We need the flange that mounts a cryocooler on a vacuum chamber, 400 a year. The port is the customer's: a 120 mm opening, an O-ring that seals between 123 and 137 mm diameter, and eight M5 threads on 144 mm, at 30 and 60 degrees in each quarter.

Measure depth from the port's seal face, outwards. The cooler's stainless cylinder passes through the middle. It has a 102 mm shoulder at 13 mm depth, and a 95.9 mm seat from there up to 6 mm depth. The joint between the two must hold 10⁻⁸ mbar.

The whole head, 17 kg, hangs from this flange in any attitude. A 200 N push on a hose coupling, 256 mm off the cylinder's axis, adds 51 N m. The chamber is baked at 70 °C.

The port fixes the pattern; the main choice is how to join the cylinder without harming the seal face. The flange is turned from 304L, which can be TIG welded to a stainless cylinder and stands the bake uncoated.

It is 13 mm thick and rests on the cylinder's shoulder. A 115 mm recess, 6 mm deep, brings its floor level with the end of the cylinder's seat. The weld is made there, on the vacuum side, with 9.5 mm of floor beside it for the torch. Lying 6 mm below the seal face, it is out of the way when that face is ground afterwards.

A 121 mm step, 1 mm deep, borders the seal face. With edges broken 0.4 mm, the flat runs from 121.8 to 137.7 mm and holds the whole seal band. The 156 mm outside carries the full 8.5 mm screw heads. The 51 N m puts at most 2 × 51,200 / (8 × 72) = 178 N on one screw.

The part in CadQuery (millimetres):

```python
"""Vacuum flange. The holes follow the port's pattern; the chamber's O-ring seals on the flat between recess and holes.

z = 0 is the face that rests on the cylinder's shoulder, and the port's seal face is at z = 13: z = 13 - depth.
"""

from math import cos, radians, sin
import cadquery as cq

EDGE_BREAK = 0.4  # on cut edges that a hand meets
VACUUM_D, VACUUM_T, VACUUM_PCD, VACUUM_SEAT_D = 156, 13, 144, 96
RECESS_D, RECESS_DEPTH, RECESS_STEP_D, RECESS_STEP = 115, 6, 121, 1
CLEAR = {3: 3.4, 4: 4.5, 5: 5.5, 6: 6.6}


def circle_of(d, count, start=0):
    return [(d / 2 * cos(a), d / 2 * sin(a)) for a in (radians(start + 360 * i / count) for i in range(count))]


VACUUM_HOLES = circle_of(VACUUM_PCD, 4, 30) + circle_of(VACUUM_PCD, 4, 60)

profile = [
    (VACUUM_SEAT_D / 2, 0),
    (VACUUM_D / 2 - EDGE_BREAK, 0),
    (VACUUM_D / 2, EDGE_BREAK),
    (VACUUM_D / 2, VACUUM_T - EDGE_BREAK),
    (VACUUM_D / 2 - EDGE_BREAK, VACUUM_T),
    (RECESS_STEP_D / 2 + EDGE_BREAK, VACUUM_T),
    (RECESS_STEP_D / 2, VACUUM_T - EDGE_BREAK),
    (RECESS_STEP_D / 2, VACUUM_T - RECESS_STEP),
    (RECESS_D / 2 + EDGE_BREAK, VACUUM_T - RECESS_STEP),
    (RECESS_D / 2, VACUUM_T - RECESS_STEP - EDGE_BREAK),
    (RECESS_D / 2, VACUUM_T - RECESS_DEPTH),
    (VACUUM_SEAT_D / 2, VACUUM_T - RECESS_DEPTH),
]

result = (
    cq.Workplane("XZ")
    .polyline(profile)
    .close()
    .revolve(360, (0, 0, 0), (0, 1, 0))
    .faces(">Z")
    .workplane(origin=(0, 0, VACUUM_T))
    .pushPoints(VACUUM_HOLES)
    .hole(CLEAR[5])
    .edges(cq.selectors.RadiusNthSelector(0))
    .chamfer(EDGE_BREAK)
)
```
